- Protects the round driver board at the rear of a robot's waist joint, and holds it down.
- Datum: joint axis; board underside z = 0; z points away from the motor.
- Board: 52 across, 1.6 thick, three screw holes on a 45 circle at 60°, 180° and 300°.
- Screws: M2.5 × 20, into threads that start at z = -11.
- A supply plug, 16 wide and 6 high, enters from the side at 0°, just above the board.
- An 8 mm cable comes up along the axis, bends aside from z = 1 on a radius of 24, and twists 90° each way.
- The finished joint is put through a 56 bore, this part first. The motor's 56 spigot ends at z = -8, and the gap from there to the board should be closed.
- Room: up to z = 15. Dry, indoors. 30 a year.

The cap must slip through a 56 mm bore and still clear a 52 mm board, so its wall has to be thin: 55.5 outside, 52.8 inside, which is 1.35 mm. PA12 powder printing makes such a wall together with bosses and a side opening, and it insulates the board.

The skirt runs down to z = -7.8, 0.2 short of the spigot, so the cap seats on the board and not on metal. Three bosses press on the board round its screws, and webs tie them to the wall.

Each screw head sits in a well on a floor 2.4 mm above the board. That leaves 20 - 2.4 - 1.6 - 11 = 5 mm of thread, two diameters.

The plug's window is 17 × 7.3 mm, but its lowest 0.3 mm lies below the board's top face. That leaves 7.0 mm for a plug 6 mm high, which gives it 1 mm of play. This sets the cap's height: its top lies at z = 10.1 and the window's upper edge at 8.6. In a cap 1 mm lower the plug would have no play and might not go in. The 18 mm hole in the 1.3 mm top leaves the twisting cable about 2.5 mm of room on the side to which it bends, and more elsewhere.

CAD program (build123d, mm):

```python
"""Medium joint cap."""

import math
from collections import namedtuple
from functools import cache
from build123d import *

DOWN = (Align.CENTER, Align.CENTER, Align.MAX)
CLEAR = {2: 2.4, 2.5: 2.9, 3: 3.4, 4: 4.5, 5: 5.5, 6: 6.6, 8: 9}


def frame(origin, z, x=None):
    """A place with its z along a direction."""
    z = Vector(z).normalized()
    return Location(Plane(origin, x or ((1, 0, 0) if abs(z.X) < 0.9 else (0, 1, 0)), z))


def polar(radius, angle):
    return radius * math.cos(math.radians(angle)), radius * math.sin(math.radians(angle))


def circle_of(diameter, count, start=0):
    return [polar(diameter / 2, start + 360 * k / count) for k in range(count)]


def block(x, y, z, mode=Mode.ADD):
    with Locations((min(x), min(y), min(z))):
        Box(abs(x[1] - x[0]), abs(y[1] - y[0]), abs(z[1] - z[0]), align=Align.MIN, mode=mode)


def turned(*points, mode=Mode.ADD):
    """Revolves (diameter, z) or (diameter, z, chamfer) about z."""
    corners, spots = [], [Vector(p[0] / 2, 0, p[1]) for p in points]
    for k, p in enumerate(points):
        corners += [spots[k] + (spots[(k + step) % len(spots)] - spots[k]).normalized() * p[2] for step in (-1, 1)] if len(p) > 2 else [spots[k]]
    revolve(Face(Wire.make_polygon(corners)), Axis.Z, mode=mode)


def pegs(place, points, d, depth, mode=Mode.ADD):
    """Cylinders that run down from a place's face."""
    with Locations(place):
        with Locations(*points):
            Cylinder(d / 2, depth, align=DOWN, mode=mode)


def drilled(place, points, d, depth):
    pegs(place, points, d, depth, Mode.SUBTRACT)


def on_z(z, way=1):
    """A level face; points on it are (x, y) when it looks up and (x, -y) when down."""
    return frame((0, 0, z), (0, 0, way), (1, 0, 0))


Race = namedtuple("Race", "name bore outer width inner_ring")
Tail = namedtuple("Tail", "race shaft_bore tube tube_bore pilot shield spigot brake brake_length disc circle screw screw_length brake_screw board carrier room lead sleeve seal tracks")  # lead: the circle round the three phases
RACE_6804 = Race("6804", 20, 32, 7, 23.8)
MEDIUM_TAIL = Tail(RACE_6804, 17, 16, 14, 20, 7, 56, 52, 8, 39, 45, 2.5, 20, 10, 52, 3, 8.5, 3.4, 5, 22, (21.4, 33))  # the waist's: the cable twists in its bore
BOARD_T = 1.6
BOARD_HOLES = 60
PILOT_H = 3
CAP_FLOOR = 2.4


@cache
def make_joint_cap(t):
    """z = 0 is the board's underside. Its three bosses hold the board down."""
    low, top, posts = PILOT_H + 0.2 - t.brake_length - t.carrier, BOARD_T + t.room, circle_of(t.circle, 3, BOARD_HOLES)
    with BuildPart() as cap:
        turned((t.board + 0.8, low), (t.spigot - 0.5, low), (t.spigot - 0.5, top, 0.8), (t.tube + 2, top), (t.tube + 2, top - 1.3), (t.board + 0.8, top - 1.3))
        pegs(on_z(top - 1), posts, 6.2, t.room - 1)
        pegs(on_z(top - 1), posts, 7.4, t.room - 2)
        pegs(on_z(top - 1), circle_of(t.circle + 5, 3, BOARD_HOLES), 4.6, t.room - 2)  # webs to the wall
        drilled(on_z(top), posts, CLEAR[t.screw], t.room)
        drilled(on_z(top), posts, 5, t.room - CAP_FLOOR)
        block((t.board / 2 - 3, t.spigot), (-8.5, 8.5), (BOARD_T - 0.3, top - 1.5), Mode.SUBTRACT)  # the supply's plug goes in here
    return cap.part


result = make_joint_cap(MEDIUM_TAIL)
```
